- The open-topped length of an unmanned aircraft's fuselage from y -1000 to -500 (y aft, z up from the deck). 12 a year; spray and sun.
- Outer lines as y: half width, belly, widest height. -1030: 153, 404, 534. -900: 169, 386, 552. -760: 166, 374, 560. -600: 156, 370, 562. -400: 149, 370, 564.
- Bonded at each end to a 4 mm bulkhead centred on the joint, and to the next hull.
- Hatches rest on its upper edge: z 573 at the front, rising to 630 at y -602, then level. M3 screws at (±125, -950, 576) and (±122, -560, 630).
- Belly: radar altimeter at y -800, 40 mm body, 54 mm flange; M10 whip antennas at y -600 and -930, 18 mm bodies.
- Load: about 7 kg ahead of the rear joint, 0.3 m out, at 4 g.

The shape curves both ways and carries seats, lugs and flanges, and only twelve are made a year. Powder-printed PA12 makes it in one piece without a mould; it is then painted.

The moment is 7 x 9.81 x 4 x 0.3 = 82 N m. Two side walls of 1.5 x 200 mm alone would see 4 MPa, so strength does not set the wall. The open top leaves the sides floppy, so a flange runs along the upper edge, where the hatches sit, and a 2 mm hoop stands at y -740, near the middle. A 1.5 mm skin still gives under a hand.

A 3 mm flange at each end takes the glue of its bulkhead, and each hull covers half of the bulkhead's thickness. Four lugs hold heat-set M3 inserts. The altimeter's seat lies 8 mm above the belly, and the antennas sit in 20 mm recesses under 6 mm of nylon. Two 6 mm drains, one on each side of the hoop, let spray out.

CAD program (build123d, mm):

```python
"""Fore hull."""

import math
from bisect import bisect
from functools import cache
from itertools import accumulate, pairwise
from build123d import *

INSERT_D = 4
INSERT_HOLE = 8
WELL_D = 11
FUSELAGE = (
    (-1280, 9, 482, 500, 2, 2, 491),
    (-1265, 34, 464, 523, 2, 2, 492),
    (-1220, 72, 442, 560, 2, 2, 498),
    (-1140, 116, 424, 604, 2.1, 2, 512),
    (-1030, 153, 404, 650, 2.2, 2.1, 534),
    (-900, 169, 386, 686, 2.3, 2.2, 552),
    (-760, 166, 374, 712, 2.3, 2.5, 560),
    (-600, 156, 370, 733, 2.4, 2.8, 562),
    (-400, 149, 370, 750, 2.5, 3, 564),
    (-160, 146, 372, 761, 2.6, 3, 568),
    (110, 146, 386, 766, 2.6, 3, 574),
    (400, 138, 428, 758, 2.6, 2.8, 590),
    (680, 106, 490, 724, 2.4, 2.4, 606),
    (1000, 70, 546, 690, 2.1, 2.1, 616),
    (1275, 52, 568, 672, 2, 2, 620),
)
HULL_WALL, FLANGE_T, FLANGE_W = 1.5, 3, 11
FRAME_NOSE = -1000
FRAME_LEG = -500
PLY_T = 4
HATCH_FORE = -1200
HATCH_PAYLOAD = -602
SILL_NOSE = 545
SILL_Z = 630
FORE_SCREWS = ((58, -1160, 546), (125, -950, 576))
PAYLOAD_SCREWS = ((122, -560, SILL_Z), (120, -280, SILL_Z))
ALTIMETER_Y, WHIP_Y, WHIP_THREAD, WHIP_SEAT_T = -800, (-600, -930), 10, 6  # data link, then backup radio
CUT = Mode.SUBTRACT


def block(x0, x1, y0, y1, z0, z1):
    (x0, x1), (y0, y1), (z0, z1) = sorted((x0, x1)), sorted((y0, y1)), sorted((z0, z1))
    return Solid.make_box(x1 - x0, y1 - y0, z1 - z0, Plane((x0, y0, z0)))


def rod(d, start, end):
    way = Vector(end) - Vector(start)
    return Solid.make_cylinder(d / 2, way.length, Plane(start, z_dir=way))


def post(d, x, y, z0, z1):
    return rod(d, (x, y, z0), (x, y, z1))


def prism(points, way):
    return Solid.extrude(Face(Wire.make_polygon(points)), way)


def both(points):
    """The points and their mirror images across x = 0."""
    return [(side * p[0], *p[1:]) for p in points for side in (1, -1)]


def lugs(points):
    """Lugs that reach in from the side walls, each for an insert."""
    return [block(x - math.copysign(6, x), math.copysign(200, x), y - 6, y + 6, z - 11, z) for x, y, z in points]


def insert_holes(points):
    return [post(INSERT_D, x, y, z - INSERT_HOLE, z) for x, y, z in points]


def oval(y, half, z0, z1, above, below, mid, upper_only=False):
    """A section across y. A fullness of 2 is an ellipse, 6 is nearly square."""
    edges = []
    for high, power in ((z1 - mid, above), (z0 - mid, below)):
        turns = [k * math.pi / 200 for k in range(201)]
        fine = [(half * math.copysign(abs(math.cos(t)) ** (2 / power), math.cos(t)), mid + high * round(math.sin(t), 12) ** (2 / power)) for t in turns]
        run = [0, *accumulate(math.dist(a, b) for a, b in pairwise(fine))]
        points = []
        for k in range(13):
            i = min(bisect(run, s := run[-1] * k / 12), 200) - 1
            x, z = (a + (b - a) * (s - run[i]) / (run[i + 1] - run[i]) for a, b in zip(fine[i], fine[i + 1]))
            points.append(Vector(x, y, z))
        ways = [Vector(0, 0, math.copysign(run[-1] / 12, way * high)) for way in (1, -1)]
        edges.append(Edge.make_spline(points, ways, parameters=list(range(13)), scale=False))
    return Wire([edges[0], Edge.make_line((-half, y, mid), (half, y, mid))] if upper_only else edges)


def faired(rows, share, wall=0):
    """The row at a share of a body's length, on curves that never overshoot; with wall, that far inside the skin."""
    steps = [math.hypot(b[0] - a[0], max(abs(v - u) for u, v in zip(a[1:4], b[1:4]))) for a, b in pairwise(rows)]
    rates = [[(v - u) / h for u, v in zip(a, b)] for (a, b), h in zip(pairwise(rows), steps)]
    slopes = [rates[0], *([2 * p * q / (p + q) if p * q > 0 else 0 for p, q in zip(a, b)] for a, b in pairwise(rates)), rates[-1]]

    def at(s):
        k = 0
        while k < len(steps) - 1 and s > steps[k]:
            s, k = s - steps[k], k + 1
        t, h = s / steps[k], steps[k]
        return [(1 + 2 * t) * (1 - t) ** 2 * a + t * (1 - t) ** 2 * h * p + t * t * (3 - 2 * t) * b + t * t * (t - 1) * h * q for a, b, p, q in zip(rows[k], rows[k + 1], slopes[k], slopes[k + 1])]

    row, ahead = at(share * sum(steps)), at(share * sum(steps) + 0.1)
    for i, inward in ((1, -1), (2, 1), (3, -1)):
        row[i] += inward * wall * math.hypot(1, (ahead[i] - row[i]) / (ahead[0] - row[0]))
    return row


@cache
def fuselage(wall=0):
    return Solid.make_loft([oval(*faired(FUSELAGE, k / 39, wall)) for k in range(40)])


def station(y, wall=0):
    """The fuselage's row at y."""
    low, high = 0, 1
    for _ in range(24):
        share = (low + high) / 2
        low, high = (share, high) if faired(FUSELAGE, share)[0] < y else (low, share)
    return [y, *faired(FUSELAGE, low, wall)[1:]]


def sill(y):
    """Height of the edge on which the hatches rest."""
    return min(SILL_Z, SILL_NOSE + (SILL_Z - SILL_NOSE) * (y - HATCH_FORE) / (HATCH_PAYLOAD - HATCH_FORE))


def above_sill(y0, y1, drop=0):
    ys = [y0, *([HATCH_PAYLOAD] if y0 < HATCH_PAYLOAD < y1 else []), y1]
    return prism([*((-400, y, sill(y) - drop) for y in ys), (-400, y1, 1000), (-400, y0, 1000)], (800, 0, 0))


def half_width(y, z):
    """Of the fuselage, above its widest line."""
    _, half, _, top, power, _, mid = station(y)
    return half * (1 - ((z - mid) / (top - mid)) ** power) ** (1 / power)


def sill_opening(y0, y1):
    """What the sill's flange leaves open."""
    edge = [(half_width(y, sill(y)) - FLANGE_W, y, 300) for y in (y0 + (y1 - y0) * k / 8 for k in range(9))]
    return prism(edge + [(-x, y, z) for x, y, z in edge[::-1]], (0, 0, 700))


def sill_flange(y0, y1):
    return above_sill(y0, y1, FLANGE_T).cut(sill_opening(y0 - 1, y1 + 1))


def core(y, wall, y0, y1):
    """The fuselage's section at y, that far inside the skin, drawn straight from y0 to y1."""
    return Solid.extrude(Face(oval(y0, *station(y, wall)[1:])), (0, y1 - y0, 0))


def ring_flange(y0, y1):
    """The flange between y0 and y1 to which a frame is bonded."""
    return block(-200, 200, y0, y1, 300, 800).cut(core(y0, FLANGE_W, y0 - 10, y0 + 10))


@cache
def skin_between(y0, y1, wall=0):
    return fuselage(wall).intersect(block(-200, 200, y0, y1, 300, 800)).solids()[0]


def hull_room(y0, y1, *fill):
    """The room in a length of fuselage, less the flanges, lugs and bosses that stand in it."""
    room = skin_between(y0 - 1, y1 + 1, HULL_WALL)
    return room.cut(*fill) if fill else room


def open_hull(y0, y1, seats, *fill, closed_from=None):
    """A length of hull up to the sill, with a flange for the frame at each end; its last part may be closed all round."""
    flanges = ring_flange(y0 + seats[0] / 2, y0 + seats[0] / 2 + FLANGE_T), ring_flange(y1 - seats[1] / 2 - FLANGE_T, y1 - seats[1] / 2)
    with BuildPart() as hull:
        add(skin_between(y0, y1))
        add(hull_room(y0, y1, *flanges, sill_flange(y0 + seats[0] / 2 + 1, closed_from + 1 if closed_from else y1 - seats[1] / 2 - 1), *fill), mode=CUT)
        add(above_sill(y0 - 1, closed_from or y1 + 1), mode=CUT)
    return hull.part


def altimeter_seat():
    return station(ALTIMETER_Y)[2] + 8


def whip_seat(y):
    return round(station(y)[2]) + 4


def hoop(y):
    return ring_flange(y - 1, y + 1)


screws, seat = both([FORE_SCREWS[1], PAYLOAD_SCREWS[0]]), altimeter_seat()
bosses = [post(26, 0, y, 300, whip_seat(y) + WHIP_SEAT_T) for y in WHIP_Y]
with BuildPart() as hull:
    add(open_hull(FRAME_NOSE, FRAME_LEG, (PLY_T, PLY_T), *lugs(screws), *bosses, post(56, 0, ALTIMETER_Y, 300, seat), hoop(-740)))
    add([post(WELL_D + 1, x, y, z, z + 20) for x, y, z in screws] + insert_holes(screws), mode=CUT)
    add([s for y in WHIP_Y for s in (post(20, 0, y, 300, whip_seat(y)), post(WHIP_THREAD + 0.4, 0, y, 300, 420))], mode=CUT)
    add([post(41, 0, ALTIMETER_Y, 300, seat + 1), post(6, 0, -560, 300, 400), post(6, 0, -746, 300, 400)], mode=CUT)  # altimeter's opening and drains

result = hull.part
```
